An underwater vehicle's removable battery docks behind its hub. This part joins hub, battery and chassis rods. Stations are mm behind the hub's rear face; x is sideways and y up from the hull axis.

- Hub: four M3 threads, 5.5 deep, on radius 53.5 at 45° to the axes; a 98 mm round flange stands 3 proud
- Battery: 116 mm across, front face at station 17; its 98 mm nose ring reaches forward to 3.5
- Two sprung lock plungers, M10 × 1, enter along x at station 10, their shoulders 62 from the axis
- Four 8 mm rods at x ±31.5, y ±60, with screw seats on their outward sides at station 13.5; the upper two each pull back with 200 N
- Dovetail runner below: 16.4 wide at y −65, flanks leaning in 19°, top at y −59.2, front end at station 12.1
- Sea water must reach a depth sensor inside
- 1,000 a year

The part is a ring with features on its rim and steps from both faces, so I mill it from 6061-T6 and anodise it.

The ring is 17 mm long and 116 mm across, flush with the battery. Its 98.5 mm bore leaves the nose ring 0.25 mm all round, with a chamfer at the rear to lead it in. Two bosses, 28 mm wide, reach out to 62 mm and carry the plungers' threads.

The rods pass through 7 mm thick eyes, each with an M3 set screw into the rod's seat. A 200 N pull acts 11.3 mm outside the ring: 2,260 N·mm on 114 mm³ is 20 MPa.

Counterbores leave 6 mm under the four hub screws, so M3 × 10 screws reach 4 mm into the hub. The runner sits in a dovetail pocket 5 mm deep. Two 3 mm holes, top and bottom, let air out and water in.

CAD program (CadQuery, mm):

```python
"""Lock collar. z runs forward from its rear face, at station 17, to the hub's rear face, at station 0.
ROD_SEATS, LOCK_Z and PLUNGER_Z count forward from station 34 instead."""

from math import cos, hypot, radians, sin, tan
import cadquery as cq

SIDES = (1, -1)
QUARTERS = [(sx, sy) for sx in SIDES for sy in SIDES]
HULL_R = 58
ROD_X = 31.5
ROD_Y = 60
ROD_D = 8


def lean(depth, angle):
    """What a drafted face moves sideways over a depth."""
    return depth * tan(radians(angle))


def polar(r, angle):
    return r * cos(radians(angle)), r * sin(radians(angle))


RUNNER_FOOT = -65
RUNNER_W = 16.4
RUNNER_LEAN = 19


def runner_flank(y, play=0):
    """A point on the runner's outer flank, or so much beside it."""
    return RUNNER_W / 2 + play - lean(y - RUNNER_FOOT, RUNNER_LEAN), y


ROD_SEATS = (20.5, -216.7)
COLLAR_SCREW_R, COLLAR_SCREW_ANGLES = 53.5, (45, 135, 225, 315)
RECESS_R = 49
LOCK_T, EYE_T, EYE_R = 17, 7, 7
LOCK_Z = ROD_SEATS[0] - EYE_T / 2
PLUNGER_Z, PLUNGER_BOSS_X, PLUNGER_BOSS_W, PLUNGER_THREAD = 24, 62, 28, 10
RUNNER_SEAT = 5
LOCK_SCREW_SEAT, LOCK_FILLET = 11, 3.5
FLOOD_Z = 13  # two holes let air out and water in to the depth sensor


def lock_body(eyes, height):
    """The collar's body: a ring with two bosses, and at its rear the eyes for rods and runner."""
    bosses = cq.Workplane("XY").rect(2 * PLUNGER_BOSS_X, PLUNGER_BOSS_W).extrude(height).edges("|Z").fillet(1.5)
    body = cq.Workplane("XY").circle(HULL_R).extrude(height).union(bosses)
    if eyes:
        rod_eyes = (
            cq.Workplane("XY")
            .pushPoints([(sx * ROD_X, sy * (ROD_Y - 10)) for sx, sy in QUARTERS])
            .slot2D(20 + 2 * EYE_R, 2 * EYE_R, 90)
            .extrude(height)
        )
        runner_eye = (
            cq.Workplane("XY")
            .center(0, -HULL_R)
            .rect(RUNNER_W + 4, 2 * (-RUNNER_FOOT - HULL_R) + 5)
            .extrude(height)
            .edges("|Z")
            .fillet(4)
        )
        body = body.union(rod_eyes).union(runner_eye)
    return (
        body.edges("|Z")
        .filter(lambda e: abs(hypot(e.Center().x, e.Center().y) - HULL_R) < 0.01)
        .fillet(LOCK_FILLET)
    )


def runner_seat():
    half = [runner_flank(y, 0.1) for y in (RUNNER_FOOT - 0.05, 0.6 - HULL_R)]
    return (
        cq.Workplane("XY")
        .polyline([*half, *((-x, y) for x, y in half[::-1])])
        .close()
        .extrude(RUNNER_SEAT)
        .edges("|Z")
        .fillet(1.6)
    )


recess = (
    cq.Workplane("XZ")
    .polyline([(0, 0), (RECESS_R + 1.25, 0), (RECESS_R + 0.25, 1), (RECESS_R + 0.25, LOCK_T), (0, LOCK_T)])
    .close()
    .revolve(360, (0, 0), (0, 1))
)

rods = (
    cq.Workplane("XY")
    .pushPoints([(sx * ROD_X, sy * ROD_Y) for sx, sy in QUARTERS])
    .circle((ROD_D + 0.2) / 2)
    .extrude(EYE_T)
)

collar_screws = [polar(COLLAR_SCREW_R, a) for a in COLLAR_SCREW_ANGLES]
screw_seats = cq.Workplane("XY").pushPoints(collar_screws).circle(6 / 2).extrude(LOCK_SCREW_SEAT)
screw_holes = cq.Workplane("XY").pushPoints(collar_screws).circle(3.4 / 2).extrude(LOCK_T)

# a thread is plain, at its major diameter
plungers = (
    cq.Workplane("YZ")
    .center(0, PLUNGER_Z - LOCK_Z)
    .circle(PLUNGER_THREAD / 2)
    .extrude(PLUNGER_BOSS_X + 0.5, both=True)
)
rod_screws = (
    cq.Workplane("XZ")
    .workplane(offset=ROD_Y + EYE_R - 4.5)
    .pushPoints([(sx * ROD_X, EYE_T / 2) for sx in SIDES])
    .circle(3 / 2)
    .extrude(5)
)
flood_holes = cq.Workplane("XZ").center(0, FLOOD_Z).circle(3 / 2).extrude(HULL_R + 0.5, both=True)

result = (
    lock_body(True, EYE_T)
    .union(lock_body(False, LOCK_T))
    .cut(runner_seat())
    .cut(recess)
    .cut(rods)
    .cut(screw_seats)
    .cut(screw_holes)
    .cut(plungers)
    .cut(rod_screws)
    .cut(rod_screws.mirror("XZ"))
    .cut(flood_holes)
)
```
